Design the fixed body of a small outrunner motor that drives a 3-inch propeller at up to 45,000 rpm. It joins bearings, stator and arm. Heights are from the arm's top face, on the motor axis.

- Arm: four M2 screws come up on a 9 mm circle; two end at 2 mm and two at 3 mm.
- Two ball bearings, 2 x 5 x 2.5 mm: the lower one's bottom face at 0.2 mm, the upper one's top face at 10.6 mm. Their inner rings, 2.9 mm across, must turn free.
- Wound stator: 6.24 mm bore, 4 mm tall, its core's underside at 5.1 mm. A ring of wire joints hangs down to 3.7 mm, between 9.4 and 11.8 mm in diameter.
- Three leads side by side, 4.2 mm wide, leave at 1.1 mm height along the arm.
- A rotating ring, 17.6 mm inside, comes down to 3.8 mm.
- Loads: 2.7 N of thrust, 0.031 N m of torque, and crashes.
- Quantity: 1,200 a year.

Both bearing seats and the stator's seat must share one axis, so they belong to one turned piece, in 6061-T6 for low mass. The seats are 4.99 mm for a light press fit, and a 4.2 mm bore between them leaves a shoulder for each outer ring while clearing the inner rings. The bearing centres stand 7.9 mm apart.

Outside, the tube is 6.2 mm, which leaves 0.6 mm of wall round the upper bearing. A 6.9 mm step at 5.1 mm carries the stator. Bonded over 78 mm² of tube, it passes 0.031 N m at only 0.13 MPa.

The foot is 14.4 mm across and 3 mm thick, so the screws have thread through its full depth and still end at least 0.7 mm below the wire joints. Milling leaves four lobes, 4.2 mm wide, one for each screw. The leads go out between two of them.

The part in OpenSCAD (millimetres):

```openscad
// Motor base.

$fn = 96;
eps = 0.01;

M2 = 2;
MOTOR_PCD = 9;
BASE_D = 14.4;
BASE_H = 3;
BASE_LOBE_W = 4.2;
BASE_CORNER_R = 2.6;
TUBE_D = 6.2;
TUBE_TOP = 10.6;
SEAT_D = 6.9;
SHOULDER_BORE = 4.2;
BEARING_D = 5;
BEARING_W = 2.5;
BEARING_LOW = 0.2;
BEARING_SEAT = BEARING_D - 0.01;
STATOR_Z = 5.1;

seat = BEARING_SEAT / 2;
shoulder = SHOULDER_BORE / 2;
lead_in = 0.15;

// Four lobes on the diagonals; the leads leave between two of them.
module base_cross() {
    far = BASE_D / 2 + 1.5;
    offset(r = -BASE_CORNER_R) offset(delta = BASE_CORNER_R)
        for (a = [45, 135])
            rotate(a) square([2 * far, BASE_LOBE_W], center = true);
}

// The half section (radius, z) of the base, tube and bearing seats, revolved about z.
module turned_body() {
    rotate_extrude()
        polygon([
            [seat + lead_in, 0],
            [BASE_D / 2, 0],
            [BASE_D / 2, BASE_H],
            [SEAT_D / 2, BASE_H],
            [SEAT_D / 2, STATOR_Z],
            [TUBE_D / 2, STATOR_Z],
            [TUBE_D / 2, TUBE_TOP - lead_in],
            [TUBE_D / 2 - lead_in, TUBE_TOP],
            [seat + lead_in, TUBE_TOP],
            [seat, TUBE_TOP - lead_in],
            [seat, TUBE_TOP - BEARING_W],
            [shoulder, TUBE_TOP - BEARING_W],
            [shoulder, BEARING_LOW + BEARING_W],
            [seat, BEARING_LOW + BEARING_W],
            [seat, lead_in]
        ]);
}

module motor_holes() {
    for (a = [45, 135, 225, 315])
        rotate(a) translate([MOTOR_PCD / 2, 0, -eps])
            cylinder(d = M2, h = BASE_H + 2 * eps);
}

difference() {
    intersection() {
        turned_body();
        translate([0, 0, -eps])
            linear_extrude(TUBE_TOP + 2 * eps) base_cross();
    }
    motor_holes();
}
```
